The front of a laser head comes off for service and has to be hose-tight when it goes back on. Design the seal between shell and front frame.

- Both rims are ovals, 132 x 86 mm. The front frame's wall is 3.2 mm thick.
- Metal stops hold the rims 1 mm apart.
- Four spigots, 5.9 mm in diameter, cross the joint at (±39.5, ±28) from the oval's centre. The frame has a column of 4.7 mm radius round each.
- At the bottom a 24 mm wide tongue on the frame passes the joint, from 40.5 mm below the centre outward. Inside it the rims' metal reaches up to 37.5 mm below the centre.
- Painted castings, not perfectly flat; -10 to +35 °C.
- 200 a year, plus spares.

Painted castings call for something soft, so I use closed-cell EPDM foam, 1.5 mm thick. In the 1 mm gap it is squeezed by a third, which takes up unevenness without bending the frame. The cells must be closed: at that squeeze, open ones would soak up water and let it through.

The band is 3.3 mm wide and starts 0.3 mm inside the outer edge, so it doesn't bulge into view. Round each screw it widens to a 5.7 mm radius, with a 6.2 mm hole that slips over the spigot. Those four holes also hold the gasket in place while the frame goes on.

At the tongue the band can't follow the edge. A 25 mm wide notch lets the tongue by, and the band passes inside it, about 3 mm wide, on the metal there. A laser cuts the outline from sheet without a tool, so spares cost little to make.

The model, in CadQuery:

```python
"""Head gasket."""

import cadquery as cq

SIDES = (-1, 1)
GASKET_T = 1.5
GASKET_GAP = 1
HEAD_HALF = 36
HEAD_SEAM = 38
FACE_Z = 71
BEZEL_OVALS = [(HEAD_SEAM + GASKET_GAP, 66, 43), (50, 64.6, 42.3), (60, 62.4, 41.3), (FACE_Z, 59.2, 40)]
HEAD_SCREWS = [(a * 39.5, b * 28) for a in SIDES for b in SIDES]
SPIGOT, COLUMN_R = (6, 4.5), (4.7, 4.4)  # the screws' columns, at the gasket and at the face
TONGUE_W = 24
TONGUE_Y = -40.5
TONGUE_PAD = -37.5

_, a, b = BEZEL_OVALS[0]
opening_profile = (
    cq.Sketch()
    .ellipse(a - 3.6, b - 3.6)
    .push(HEAD_SCREWS)
    .circle(COLUMN_R[0] + 1, mode="s")
    .reset()
    .push([(0, TONGUE_PAD + 0.5 - 5)])
    .rect(2 * a, 10, mode="s")
    .reset()
)
opening = (
    cq.Workplane("XY")
    .placeSketch(opening_profile)
    .extrude(GASKET_T)
    .edges("|Z")
    .filter(lambda e: abs(e.Center().y) > 1 and abs(e.Center().x) > HEAD_HALF - 2)
    .fillet(1)
)
outline = (
    cq.Sketch()
    .ellipse(a - 0.3, b - 0.3)
    .push([(0, TONGUE_Y + 0.3 - 5)])
    .rect(TONGUE_W + 1, 10, mode="s")
    .reset()
    .push(HEAD_SCREWS)
    .circle(SPIGOT[0] / 2 + 0.1, mode="s")
    .reset()
)
gasket = cq.Workplane("XY").placeSketch(outline).extrude(GASKET_T).cut(opening)

result = gasket
```
